One of two opposed fingers of an air gripper. Datum: its pivot axis, finger upright, x outward, z toward the tip.

- Turns on a 4.97 mm pin in a slot 12.1 mm wide, from 15° outward to 5° inward, 120 times a minute.
- A roller, 7.5 mm diameter and 7.4 long, on a 3 x 11.8 mm needle at x = 8.5, z = -3.6, rolls on a flat bar below and pushes up with 101 N. The bar has a 14 mm hole, upright and centred at x = -12.5.
- A second roller, 7 mm diameter and 4.4 long, travels along z at x = -12.5 and pulls the jaw down with up to 81 N. It takes one half of a 9 mm slot; the opposed jaw's drive takes the other.
- Attachments need M5 threads through the finger along x, at z = 18 and 30. Grip at z = 30 is up to 60 N.
- 2,000 a year. The opposed jaw, also 2,000, has these interfaces turned half a turn, and a slimmer tip.

With the driving arm to one side of the middle, one casting turned half a turn serves both jaws. That makes 4,000 a year, enough for investment casting in 42CrMo4. It also forms the roller's pocket in the heel.

The arm is 4 mm thick and starts 0.25 mm from the middle, so the two arms pass each other. Its fork is 7.06 mm wide, with 0.06 mm of play on the roller. The lower prong is 1.97 mm high behind its lead-in. With the jaw open, its most stressed section lies 3.1 mm from the roller toward the pivot, where it is 2.16 mm high: 81 x 3.1 / 3.12 mm³ = 80 MPa, which is low for this steel.

The heel is rounded at 3 mm about the needle, so the roller stands 0.75 mm proud and only the roller touches the bar. At 5° inward the arm's lower corner dips 0.2 mm below the bar's top, inside the bar's hole.

The finger is 10 x 12 mm and reaches z = 38. The gripping face is milled, the root hardened, the fork flanks ground and the whole jaw blackened.

The model, in CadQuery:

```python
"""Square jaw."""

from math import acos, atan2, cos, hypot, radians, sin, sqrt, tan
import cadquery as cq

HOLE_CHAMFER = 0.2
M5_D = 5
PIVOT_D = 5
PIN_PLAY = 0.03
JAW_T = 12
FINGER_W = 10
FINGER_TIP = 38
FINGER_HOLES = (18, 30)
JAW_CHAMFER = 0.5
STEP_Z = 11  # the finger's milled faces end here
STEP_H = 0.2
BACK_STEP_H = 0.5
BACK_RUNOUT = 1.5
NECK_ANGLE = 125  # where the neck meets the hub
HUB_R = 5.5
ROOT_TOP = 7
HEEL_X = 11.5
HEEL_R = 0.8
ROOT_FILLET = 3
HEEL_SLOT_W = 8
HEEL_SLOT_TOP = 2
HEEL_SLOT_GAP = 0.4  # round the side roller, which leaves a web of over 2.5 beside the pivot bore
HEEL_SLOT_ANGLE = 20  # the roof rises toward the mouth
CAST_FILLET = 0.8
ARM_L = 15
ARM_T = 4
ARM_GAP = 0.5
ARM_FILLET = 2
FORK_X = 11  # centre of the fork's round end, where the ground flanks run out clear of the roller
FORK_PLAY = 0.06
FORK_LEAD_IN = 0.5
SIDE_ROLLER_D = 7.5
AXLE_X = 8.5
AXLE_Z = -3.6
NEEDLE_D = 3
CENTRE_ROLLER_D = 7
NECK_Z = ROOT_TOP + ARM_FILLET
FORK_W = CENTRE_ROLLER_D + FORK_PLAY


def chamfered(body, side, offset, points, d):
    """A thread or a reamed seat with a chamfered mouth, from the given side down."""
    plane = cq.Workplane(side).workplane(offset=offset)
    return body.copyWorkplane(plane).pushPoints(points).cskHole(d, d + 2 * HOLE_CHAMFER, 90)


def corner(point):
    """Selects the edge across the jaw at a corner of its side view."""
    return cq.selectors.NearestToPointSelector((point[0], 0, point[1]))


def jaw_blank():
    """Finger, heel and hub from the side."""
    outer, inner = FINGER_W / 2, -FINGER_W / 2 - STEP_H
    root, runout = (outer + BACK_STEP_H, ROOT_TOP), (outer, STEP_Z + BACK_RUNOUT)
    neck = (HUB_R * cos(radians(NECK_ANGLE)), HUB_R * sin(radians(NECK_ANGLE)))
    lobe_r = HEEL_X - AXLE_X
    lean = (HUB_R - lobe_r) / hypot(AXLE_X, AXLE_Z)
    under = atan2(AXLE_Z, AXLE_X) - acos(lean)
    return (
        cq.Workplane("XZ", origin=(0, JAW_T / 2, 0))
        .moveTo(HEEL_X, ROOT_TOP)
        .lineTo(*root)
        .lineTo(outer + BACK_STEP_H, STEP_Z)
        .lineTo(*runout)
        .lineTo(outer, FINGER_TIP)
        .lineTo(inner, FINGER_TIP)
        .lineTo(inner, NECK_Z)
        .lineTo(*neck)
        .threePointArc((-HUB_R, 0), (HUB_R * cos(under), HUB_R * sin(under)))
        .lineTo(AXLE_X + lobe_r * cos(under), AXLE_Z + lobe_r * sin(under))
        .threePointArc((AXLE_X, AXLE_Z - lobe_r), (HEEL_X, AXLE_Z))
        .close()
        .extrude(JAW_T)
        .edges(corner(root) + corner(runout) + corner(neck))
        .fillet(ROOT_FILLET)
        .edges(corner((HEEL_X, ROOT_TOP)))
        .fillet(HEEL_R)
        .edges(corner((inner, FINGER_TIP)) + corner((outer, FINGER_TIP)))
        .chamfer(JAW_CHAMFER)
        .faces("|Y")
        .edges()
        .chamfer(JAW_CHAMFER)
    )


def forked_arm():
    """Forked inner arm, to one side of the middle so that the two arms overlap."""
    # The R0.5 that the cutter leaves where it meets the hub isn't drawn
    root = -FINGER_W / 2 - STEP_H
    return (
        cq.Workplane("XZ", origin=(0, ARM_GAP / 2, 0))
        .moveTo(0, -HUB_R)
        .lineTo(0, NECK_Z)
        .lineTo(root, NECK_Z)
        .threePointArc(
            (root - ARM_FILLET + ARM_FILLET / sqrt(2), NECK_Z - ARM_FILLET / sqrt(2)),
            (root - ARM_FILLET, ROOT_TOP),
        )
        .lineTo(-ARM_L, ROOT_TOP)
        .lineTo(-ARM_L, FORK_W / 2 + FORK_LEAD_IN)
        .lineTo(-ARM_L + FORK_LEAD_IN, FORK_W / 2)
        .lineTo(-FORK_X, FORK_W / 2)
        .threePointArc((-FORK_X + FORK_W / 2, 0), (-FORK_X, -FORK_W / 2))
        .lineTo(-ARM_L + FORK_LEAD_IN, -FORK_W / 2)
        .lineTo(-ARM_L, -FORK_W / 2 - FORK_LEAD_IN)
        .lineTo(-ARM_L, -HUB_R)
        .close()
        .extrude(-ARM_T)
    )


def heel_slot():
    """The cast room of the side roller, which wraps it on the pivot's side."""
    radius = SIDE_ROLLER_D / 2 + HEEL_SLOT_GAP
    roof = [(x, HEEL_SLOT_TOP + (x - HEEL_X) * tan(radians(HEEL_SLOT_ANGLE))) for x in (AXLE_X - radius, 3 * HEEL_X)]
    return (
        cq.Workplane("XZ", origin=(0, HEEL_SLOT_W / 2, 0))
        .polyline([(x, -HEEL_X) for x, _ in roof] + roof[::-1])
        .close()
        .extrude(HEEL_SLOT_W)
        .edges(corner(roof[0]))
        .fillet(radius)
        .faces("|Y")
        .edges()
        .fillet(CAST_FILLET)
    )


jaw = jaw_blank().union(forked_arm()).cut(heel_slot())

# Milled gripping face
jaw = jaw.cut(
    cq.Workplane("XY")
    .box(FINGER_W, 2 * JAW_T, FINGER_TIP, centered=(False, True, False))
    .translate((-FINGER_W / 2 - FINGER_W, 0, STEP_Z))
)

# Pivot bore and needle seats, chamfered on both sides
for side, axle in (("XZ", (AXLE_X, AXLE_Z)), ("ZX", (AXLE_Z, AXLE_X))):
    jaw = chamfered(jaw, side, JAW_T / 2, [(0, 0)], PIVOT_D)
    jaw = chamfered(jaw, side, JAW_T / 2, [axle], NEEDLE_D + PIN_PLAY)

# Two M5 x 0.8 threads for attachments
jaw = chamfered(jaw, "YZ", FINGER_W / 2, [(0, z) for z in FINGER_HOLES], M5_D)
jaw = chamfered(jaw, "ZY", FINGER_W / 2, [(z, 0) for z in FINGER_HOLES], M5_D)

result = jaw
```
